When a child twists the body of our toy excavator, the swing drive must slip at the pinion before its worm gear suffers. Aim for 0.25 to 0.3 N m at the pinion, either way round. Your part is the sliding half of that clutch.

It sits on a 9 mm sleeve, between the pinion's flat face and a spring. The spring is 12 mm outside and 9.8 inside, and pushes with 26 N, rising 4.5 N per mm. Round the spring is a cup of 14 mm bore and 18 mm outside, turning with the motor. It has three slots, 4.3 mm wide, right through its wall and open towards the pinion. The pinion is nylon and stays where it is. Its face will be recessed to match your part, out to a radius of 6.7 mm. Everything is greased. 20,000 a year.

Slipping both ways calls for symmetrical ramps. I put six on the face towards the pinion, 0.7 mm high at 35 degrees, out to radius 6.7. Riding over them lifts the ring 0.7 mm and raises the spring to about 30 N. With a friction of 0.2 the ramps alone give 30 N x tan 46° x 5.65 mm = 0.18 N m. Drag in the slots, on the sleeve and under the pinion adds to that. I estimate 0.29 in all, to be tested.

Three keys, 4 mm wide, reach out through the cup's slots to radius 8.7. So far out, the same torque presses them less hard, and they hinder the ring's lift less.

The body is 1.8 mm thick and 13.7 mm across, with a 9.2 mm bore that slides on the sleeve. Acetal suits greased sliding against nylon. It is moulded, with the parting at the ramp face.

The model, in CadQuery:

```python
"""Clutch ring. The spring presses its ramps into the pinion; its keys slide in the hub's cup, far out, where they drag least."""

import math
import cadquery as cq

CLUTCH_D = 9.0
CLUTCH_CUP = (14.1, 18.0)
CLUTCH_RING_T = 1.8
DETENT_R, DETENT_H, DETENT_ANGLE, DETENTS, CLUTCH_KEY_W, CLUTCH_KEYS = 6.7, 0.7, 35.0, 6, 4.0, 3


def detents(z, play):
    """Ramps under the face at z, which let the pinion slip when the body is twisted by hand."""
    root = 0.3 + (DETENT_H + 0.3) / math.tan(math.radians(DETENT_ANGLE)) + play
    start = CLUTCH_D / 2 - 0.3
    ramp = (
        cq.Workplane("YZ", origin=(start, 0, 0))
        .polyline([(-root, z + 0.3), (root, z + 0.3), (0.3, z - DETENT_H - play), (-0.3, z - DETENT_H - play)])
        .close()
        .extrude(DETENT_R + play - start)
    )
    return [ramp.rotate((0, 0, 0), (0, 0, 1), 360 * (k + 0.5) / DETENTS) for k in range(DETENTS)]


def clutch_keys(width, reach):
    return (
        cq.Workplane("XY")
        .polarArray((reach + DETENT_R - 0.8) / 2, 0, 360, CLUTCH_KEYS)
        .rect(reach - DETENT_R + 0.8, width)
        .extrude(CLUTCH_RING_T)
    )


ring = cq.Workplane("XY").circle((CLUTCH_CUP[0] - 0.4) / 2).extrude(CLUTCH_RING_T)
ring = ring.union(clutch_keys(CLUTCH_KEY_W, CLUTCH_CUP[1] / 2 - 0.3))
for ramp in detents(0, 0):
    ring = ring.union(ramp)
ring = ring.faces(">Z").workplane(origin=(0, 0, 0)).hole(CLUTCH_D + 0.2)

result = ring
```
